The left half of a toy puppy's body (100,000 a year) meets a right half at the mid-plane; positions are in mm forward of a datum near the tail tip and above the floor. Outside, a hind leg's 10.35 mm stub turns at (46.5, 35.4), with a 5.2 mm peg 11.5 mm away at -15° that must stop 3° forward and 28° back, and a front leg's 5.8 mm stub at (86, 45), peg 9 mm away at -100°, stops 8° each way; the stubs end 20.6 and 13.3 mm from the mid-plane. Inside, it locates a gearbox by 3 mm pegs at (24.3, 33.1) and (76.5, 52), 11.5 mm out, a battery tray 34.8 mm wide at (47.2, 18.4), tilted up 9° toward the front, whose door in the belly hooks a tab over a ledge of this shell, a tail on a 7 mm square stem at (13.3, 52.3), pulled with 70 N, a chest tag's 5.2 mm stem at (109, 51), and four 1 mm leads rising to a head on the neck at (83, 77.5), which leans 11° forward and also carries a collar.

Every bore, peg hole and stop slot points across the body, so the shell is injection moulded in ABS and drawn that way, with 1.7 mm walls and 1° of draft on the skin, 0.5 to 0.6° on bosses and bores. The stop slots, the stem holes and the neck's keys are drawn without draft; they need 0.5° before the tool is cut, which moves their faces by 0.03 mm at most. The legs lie in recesses whose floors are 23.4 and 17 mm from the mid-plane. Arc slots in those floors stop the pegs at their ends, so the stops need no extra pieces.

Neck, tail hole and battery opening are each half in this shell and half in the other. They need no cores through the seam, and the tail's flange is trapped when the body closes.

Six bosses, tied to the walls by webs, take 2 × 8 mm tapping screws from the right. Their 0.9 mm spigots line up the halves, and a lip 1 mm high closes the seam between them. Combs in chest and neck pinch the leads, so that closing the body can't catch them.

The part in build123d (millimetres):

```python
"""Left body shell."""

import math
from functools import cache
from build123d import *

NECK_AT, NECK_TILT = (83, 0, 77.5), 11
WALL = 1.7
RIB = 1.2
DRAFT, PIN_DRAFT = 1, 0.6
LIP_H, LIP_IN, LIP_GAP = 1.1, 0.8, 0.1  # stepped lip of the seams
FAR = 45  # beyond every skin
BODY_RIM = [(78, 88.5, 2), (64.5, 81, 2.1), (51.5, 71.8, 2.2), (43, 66, 2.2), (34, 61, 2.2), (22, 57, 2.2), (13, 52, 2.3), (7, 43, 2.4), (6, 33, 2.6),
            (9.3, 21, 2.8), (18.3, 9.4, 2.8), (31, 5.6, 2.7), (45, 5.8, 2.7), (59, 10.2, 2.6), (76, 18.2, 2.6), (95, 29.4, 2.5), (105.9, 40.4, 2.6),
            (109.3, 54, 2.8), (109.8, 68, 2.7), (105, 81, 2.4), (91, 88, 2)]
BODY_CROWN, BODY_HALF = (46, 37.5), 30
HIP_RECESS = [(58, 9), (65, 19), (67.8, 28), (67.8, 36), (64.6, 45), (58.5, 51), (51, 53.8), (42, 55.6), (29, 52), (19, 43), (14, 31), (11, 19), (16, 4), (40, 2)]
SHOULDER_RECESS = [(96, 11), (104, 26), (107, 41), (106.5, 50), (102.5, 55.2), (97, 57.6), (90, 58.8), (83.5, 58.3), (77.3, 55.3), (73.1, 49.3), (71.9, 42), (73.4, 32), (77.3, 21), (83, 11)]
HIP_FLOOR, SHOULDER_FLOOR, HIP_BLEND, SHOULDER_BLEND = 23.4, 17, 2, 1.4
RUMP_FLATS = [(25, 35, 13, 18, -4.1, 1.3), (45, 53, 11, 7, -3.7, 1.2)]  # the hip's recess runs out into rump and back; a row is x, y, half width, half height, rise and steepness
NECK_TOP = -5.3  # the body's top, below the head's origin
LONG_SCREW = 8
SEAT = 2.4
BOSS_D = 4.4
PILOT_D = 1.6
SPIGOT_D = 3.5
SPIGOT_H = 0.9
BODY_SCREWS = [(60.5, 72.7, 125), (35.4, 57.2, 118), (11, 37.8, 172), (14.5, 20.3, 210), (100.2, 62.4, 60), (100.2, 43.6, 335)]  # x, y, way to the wall
POST_R, GROOVE_R, FLANGE_R, NECK_BORE_R = 13.6, 10.6, 13, 8.9
GROOVE_LOW, GROOVE_HIGH, POST_TOP, KEY_HALF = 0.5, 2.6, 4.3, 1.5
TAIL_AT = (13.3, 52.3)
TAIL_WAY = 131
RUMP_R = 22.5
TAIL_SEAT_R = 8.6
TAG_AT = (109, 51)
TAG_WAY = -8
TAIL_STEM = 3.5
TAG_STEM = 2.6
STEM_L = 3
STEM_LEDGE = 1.7
HIP, KICK, OVERCOCK, OVERKICK = (46.5, 35.4), 20, 3, 8  # in degrees: the kick's swing, and how far past it the slot lets the leg go forward and back
HIP_STUB_D = 10.4
HIP_STUB_END = 20.6
SHOULDER, SHOULDER_SWING = (86, 45), 8
SHOULDER_STUB_D, SHOULDER_STUB_END = 5.8, 13.3
STOP_PEG_D, HIP_PEG, SHOULDER_PEG = 5.2, (11.5, -15), (9, -100)  # radius and way from the pivot
RUN, END_PLAY = 0.2, 0.15  # of a moulded journal
BAY_AT, BAY_TILT = (47.2, 18.4), 9
TRAY_HALF_L = 25.4
TRAY_HALF_W = 17.4
TRAY_TOP = 9.4
RAIL_HALF_L, RAIL_OUT, RAIL_T = 12, 19.4, 1.4
DOOR_SCREW_X, DOOR_LUG_HALF = 30.2, 3.4
DOOR_TAB_Z = -2
DOOR_LEDGE_FROM = 3
NOTCH = 1.4  # the gap before the door, in which it swings out before it comes off its tabs; a ledge of the tray and a wall of the door shut it off from the contacts
CASE_HALF = 11.5
CASE_PEGS = [(24.3, 33.1), (76.5, 52)]
CASE_PEG_D = 3
COMB_TOOTH, COMB_L, COMB_H = 1, 2.4, 2.2
CHEST_COMB, CHEST_COMB_FLOOR, NECK_COMB_Y, NECK_COMB_FLOOR = ((94, 52), 105), 8, 1.5, 6.4  # in the left shell, open toward its seam
WIRE_D = 1  # 28 AWG


def polar(r, angle, at=(0, 0)):
    return at[0] + r * math.cos(math.radians(angle)), at[1] + r * math.sin(math.radians(angle))


def lean(height, draft=DRAFT):
    return abs(height) * math.tan(math.radians(draft))


def pin(at, tip, root, d, draft=PIN_DRAFT):
    """A boss or a cored hole along z: d across at its tip, wider by the draft at its root."""
    place, length = Plane((*at, tip), x_dir=(1, 0, 0), z_dir=(0, 0, root - tip)), abs(root - tip)
    return Solid.make_cone(d / 2, d / 2 + lean(length, draft), length, place) if draft else Solid.make_cylinder(d / 2, length, place)


def taper(a, b):
    """The flat-faced solid between two polygons."""
    sides = [(a[k - 1], a[k], b[k], b[k - 1]) for k in range(len(a))]
    return Solid(Shell([Face(Wire.make_polygon(points)) for points in (a, b, *sides)]))


def corners(x0, x1, y0, y1, z, grow=0):
    return [(x0 - grow, y0 - grow, z), (x1 + grow, y0 - grow, z), (x1 + grow, y1 + grow, z), (x0 - grow, y1 + grow, z)]


def block(x0, x1, y0, y1, tip, root, draft=DRAFT):
    """A rib or a pocket along z, of these sizes at its tip."""
    return taper(corners(x0, x1, y0, y1, tip), corners(x0, x1, y0, y1, root, lean(root - tip, draft)))


def ring(points):
    """The smooth closed curve through the points, in two halves."""
    half = len(points) // 2
    way = lambda k: ((points[k + 1] - points[k - 1]) * 8 - (points[k + 2] - points[k - 2])) / 12
    return Wire([Edge.make_spline((points * 2)[k:k + half + 1], [way(k), way(half - k)], parameters=list(range(half + 1)), scale=False) for k in (0, half)])


def loop(rim, inset=0, count=48):
    """Points at even steps round the smooth outline through rim, moved in by inset."""
    curve = Edge.make_spline([Vector(*row) for row in rim], periodic=True)
    steps = [k / count for k in range(count)]
    return [curve @ s + Vector(-(curve % s).Y, (curve % s).X).normalized() * inset for s in steps]


def outline(rim, z, inset=0):
    return ring([Vector(p.X, p.Y, z) for p in loop(rim, inset)])


def plate(rim, tip, root, inset=0, draft=DRAFT):
    """The outline from tip to root, moved in by inset at its tip."""
    return Solid.make_loft([outline(rim, tip, inset), outline(rim, root, inset - lean(root - tip, draft))], ruled=True)


def quarter(angle, fullness):
    """A point of the unit superellipse."""
    c, s = math.cos(math.radians(angle)), math.sin(math.radians(angle))
    size = (abs(c) ** fullness + abs(s) ** fullness) ** (1 / fullness)
    return c / size, s / size


def level(points):
    z = sum(p.Z for p in points) / len(points)
    return [Vector(p.X, p.Y, z) for p in points]


def dome(rim, crown, depth, inset=0, swellings=(), around=48, rings=13):
    """A skin that rises along z from its rim to its crown; with inset, the room inside it."""
    edge, sections = loop(rim, inset, around), []
    for k in range(rings):
        points = []
        for p in edge:
            r, h = quarter(88.5 * k / (rings - 1), p.Z)
            r *= 1 - lean(h)
            x, y = crown[0] + r * (p.X - crown[0]), crown[1] + r * (p.Y - crown[1])
            swell = 0
            for sx, sy, wide, high, rise, steep in swellings:
                shrink = math.copysign(inset / 2, rise)
                swell += sum(rise * math.exp(-((((x - u) / (wide - shrink)) ** 2 + ((y - sy) / (high - shrink)) ** 2) ** steep)) for u in {sx, -sx})
            points.append(Vector(x, y, h * (depth - inset + swell)))
        sections.append(points)
    return Solid.make_loft([ring(points) for points in (*sections[:-1], level(sections[-1]))])


def above(y, z=0):
    """All that lies over the height y, with draft along z from the seam at z."""
    return taper(corners(-150, 150, y + lean(5), 150, z - 5), corners(-150, 150, y - lean(FAR), 150, z + FAR))


def facing(at, way):
    """A frame at a point of the side outline, with y along the way."""
    return Pos(*at) * Rot(0, 0, way - 90)


def lead_in(at, z, way, d, size=0.3):
    """The chamfer at the mouth z of a hole that opens toward way."""
    return Solid.make_cone(d / 2 - size / 2, d / 2 + 1.2 * size, 1.7 * size, Plane((*at, z - way * 1.5 * size), x_dir=(1, 0, 0), z_dir=(0, 0, way)))


def spigot(at, way, seam=0):
    return pin(at, seam + way * SPIGOT_H, seam - way * 0.5, SPIGOT_D, 3)


def pilot(at, way, seat, length, d=PILOT_D):
    """The cored hole for a screw of that length whose head bears at seat."""
    return pin(at, seat - way * (length + 0.7), seat + way, d - 0.15)


def tied_boss(x, y, to_wall, d, root, draft=PIN_DRAFT):
    """A boss from the seam to the skin, with the web that ties it to the nearest wall."""
    return [pin((x, y), -math.copysign(1, root), root, d, draft), Pos(x, y) * Rot(0, 0, to_wall) * block(0, 12, -0.3 * d, 0.3 * d, -math.copysign(1, root), root, draft)]


def comb(slots, floor, way=1):
    """Teeth that stand along z with a slot between each two, which narrows toward its floor and pinches a lead along y."""
    pitch = COMB_TOOTH + WIRE_D
    return [Pos(pitch * (k - slots / 2), 0) * block(-COMB_TOOTH / 2, COMB_TOOTH / 2, -COMB_L / 2, COMB_L / 2, floor + way * COMB_H, floor, 2) for k in range(slots + 1)]


def tongue(rim):
    """The lip that stands out of one shell's seam, into the rebate of the other."""
    return plate(rim, 0.1 - LIP_H, 0.3, LIP_IN + LIP_GAP) - plate(rim, 1, -2, WALL - 0.05)


NECK = facing((NECK_AT[0], NECK_AT[2]), 90 - NECK_TILT)
BAY = facing(BAY_AT, 90 + BAY_TILT)
TAIL, TAG = facing(TAIL_AT, TAIL_WAY), facing(TAG_AT, TAG_WAY)


@cache
def body_dome(inset):
    return dome(BODY_RIM, BODY_CROWN, BODY_HALF, inset, RUMP_FLATS, around=64, rings=16)


@cache
def body_form(inset):
    """The right half of the body with its flat top and the recesses for both legs, whose walls blend into the skin; with inset, the room inside it."""
    with BuildPart() as form:
        add(body_dome(inset))
        add(NECK * above(NECK_TOP - inset), mode=Mode.SUBTRACT)
        for rim, floor, draft, radius in ((HIP_RECESS, HIP_FLOOR, 8, HIP_BLEND), (SHOULDER_RECESS, SHOULDER_FLOOR, 3, SHOULDER_BLEND)):
            add(plate(rim, floor - inset, FAR, -inset, draft), mode=Mode.SUBTRACT)
            if not inset:
                fillet(form.edges(Select.NEW).filter_by(lambda edge: (edge @ 0.5).Z > floor + 0.1), radius)
    return form.part


def turned_about_y(profile):
    return Solid.revolve(Face(Wire.make_polygon(profile)), 360, Axis.Y)


def neck_post():
    with BuildPart() as post:
        add(turned_about_y([(0, NECK_TOP - 1), (POST_R, NECK_TOP - 1), (POST_R, GROOVE_LOW - 0.2), (GROOVE_R, GROOVE_LOW), (GROOVE_R, GROOVE_HIGH),
                            (FLANGE_R, GROOVE_HIGH + 0.15), (FLANGE_R, POST_TOP - 0.3), (NECK_BORE_R - 1, POST_TOP), (0, POST_TOP)]))
        add(block(GROOVE_R - 1, FLANGE_R - 0.4, 0, GROOVE_HIGH + 0.6, KEY_HALF, -1, 0))  # keys the head
        add(block(POST_R - 1, POST_R + 1.5, NECK_TOP - 1, -1, KEY_HALF, -1, 0))  # keys the collar
        split(bisect_by=Plane.XY)
    return post.part


def rump(grow, draft):
    """The cylinder in the tail's frame on which tail and body meet."""
    return pin((0, 0.1 - RUMP_R), FAR / 3, -1, 2 * (RUMP_R + grow - lean(FAR / 3, draft)), draft)


def tail_seat():
    # A low pad on the rump, which closes the gap under the tail
    with BuildPart() as seat:
        add(turned_about_y([(0, -5), (TAIL_SEAT_R, -5), (TAIL_SEAT_R, 1), (0, 1)]))
        add(rump(-0.05, DRAFT), mode=Mode.INTERSECT)
        split(bisect_by=Plane.XY)
    return TAIL * seat.part


def stem_hole(half):
    return block(-half - 0.08, half + 0.08, -STEM_L - 1, 3, half + 0.08, -1, 0)


@cache
def body_openings():
    """What opens to the seam: the way for the leads through the neck, the battery door, and the stems of tail and tag."""
    wide = POST_R - WALL
    bore = turned_about_y([(0, NECK_TOP - 4), (wide, NECK_TOP - 4), (wide, GROOVE_LOW - 2), (NECK_BORE_R, GROOVE_LOW - 1.8), (NECK_BORE_R, POST_TOP + 3), (0, POST_TOP + 3)])
    door = block(-TRAY_HALF_L - 0.1, TRAY_HALF_L + NOTCH, -18, TRAY_TOP + 0.2, TRAY_HALF_W + 0.15, -1, 0.7)
    lug = block(0, DOOR_SCREW_X + DOOR_LUG_HALF + NOTCH, -12, 3, DOOR_LUG_HALF + 0.15, -1)
    return [NECK * bore, BAY * (door + lug), TAIL * stem_hole(TAIL_STEM), TAG * stem_hole(TAG_STEM)]


def body_fittings():
    """What stands inside both shells: bearings of hip and shoulder, posts for the gearbox, the socket for the tray's rail, the ledge for the door's tab, and the seats of tail and tag."""
    seat = lambda half: block(-half - STEM_LEDGE - 0.7, half + STEM_LEDGE + 0.7, END_PLAY - STEM_L, 3, -1, 14, PIN_DRAFT)
    return [pin(HIP, HIP_STUB_END + 0.2, FAR, HIP_STUB_D + 3), pin(SHOULDER, SHOULDER_STUB_END + END_PLAY, FAR, SHOULDER_STUB_D + 3.2),
            *(pin(at, CASE_HALF + 0.03, FAR, CASE_PEG_D + 2.4) for at in CASE_PEGS),
            BAY * block(-RAIL_HALF_L - RIB, RAIL_HALF_L + RIB, -RIB, RAIL_T + RIB, TRAY_HALF_W + 0.3, FAR),
            BAY * block(-FAR, -TRAY_HALF_L, -20, DOOR_TAB_Z - RUN, DOOR_LEDGE_FROM, TRAY_HALF_W, PIN_DRAFT), TAIL * seat(TAIL_STEM), TAG * seat(TAG_STEM)]


def peg_slot(pivot, peg, forward, back, floor):
    """The slot in a recess's floor whose ends stop a leg's peg, so many degrees forward and back."""
    radius, way = peg
    short = math.degrees(RUN / radius)
    with BuildPart() as slot:
        with BuildSketch(Plane.XY.offset(floor + 1)):
            SlotArc(Edge.make_three_point_arc(*(polar(radius, way + turn, pivot) for turn in (short - back, (forward - back) / 2, forward - short))), STOP_PEG_D + 2 * RUN)
        extrude(amount=-WALL - 1.5)
    return slot.part


def body_bores():
    return [pin(HIP, HIP_STUB_END, HIP_FLOOR + 1, HIP_STUB_D + RUN), lead_in(HIP, HIP_FLOOR, 1, HIP_STUB_D + RUN + 0.1), peg_slot(HIP, HIP_PEG, OVERCOCK, KICK + OVERKICK, HIP_FLOOR),
            pin(SHOULDER, SHOULDER_STUB_END, SHOULDER_FLOOR + 1, SHOULDER_STUB_D + RUN), lead_in(SHOULDER, SHOULDER_FLOOR, 1, SHOULDER_STUB_D + RUN + 0.1),
            peg_slot(SHOULDER, SHOULDER_PEG, SHOULDER_SWING, SHOULDER_SWING, SHOULDER_FLOOR),
            *(pin(at, floor, CASE_HALF - 1, CASE_PEG_D + 0.04, 0.5) for at, floor in zip(CASE_PEGS, (HIP_FLOOR - 2 * WALL, SHOULDER_FLOOR - WALL - 0.3))), *(lead_in(at, CASE_HALF, -1, CASE_PEG_D + 0.2) for at in CASE_PEGS),
            BAY * block(-RAIL_HALF_L - 0.08, RAIL_HALF_L + 0.08, -0.05, RAIL_T + 0.05, RAIL_OUT + 0.15, TRAY_HALF_W, 2)]


def raised_comb(slots, floor, root):
    """A comb on a rib that rises from the level root."""
    half, thick = (slots * (COMB_TOOTH + WIRE_D) + COMB_TOOTH) / 2 + 0.15, COMB_L / 2 + 0.15
    return [block(-half, half, -thick, thick, floor, root), *comb(slots, floor, math.copysign(1, floor - root))]


@cache
def make_left_body_shell():
    with BuildPart() as room:
        add(body_form(WALL))
        add([*body_fittings(), *(s for row in BODY_SCREWS for s in tied_boss(*row, BOSS_D, FAR, 0.5))], mode=Mode.SUBTRACT)
    with BuildPart() as lip:  # it stops short of the bosses and openings
        add(tongue(BODY_RIM))
        add([NECK * above(NECK_TOP - WALL - 0.6), *(pin(polar(2.5, row[2], row), -2, 2, 10, 0) for row in BODY_SCREWS), *(pin(at, -2, 2, 2 * half + 7.8, 0) for at, half in ((TAIL_AT, TAIL_STEM), (TAG_AT, TAG_STEM))),
             BAY * block(-TRAY_HALF_L - 4, DOOR_SCREW_X + 7, -20, 5, -2, 2, 0)], mode=Mode.SUBTRACT)
    with BuildPart() as shell:
        add([body_form(0), tail_seat()])
        add(room.part, mode=Mode.SUBTRACT)
        add([NECK * neck_post(), *lip.solids(), *(spigot(row[:2], -1) for row in BODY_SCREWS)])
        add([*body_openings(), *body_bores(), *(pilot(row[:2], -1, -SEAT, LONG_SCREW + 4) for row in BODY_SCREWS)], mode=Mode.SUBTRACT)
        add([facing(*CHEST_COMB) * s for s in raised_comb(2, CHEST_COMB_FLOOR, SHOULDER_FLOOR - WALL / 2)])
        add([NECK * Pos(0, NECK_COMB_Y) * s for s in raised_comb(4, NECK_COMB_FLOOR, NECK_BORE_R + 0.3)])
        mirror(about=Plane.XY, mode=Mode.REPLACE)
    return shell.part


result = make_left_body_shell()
```
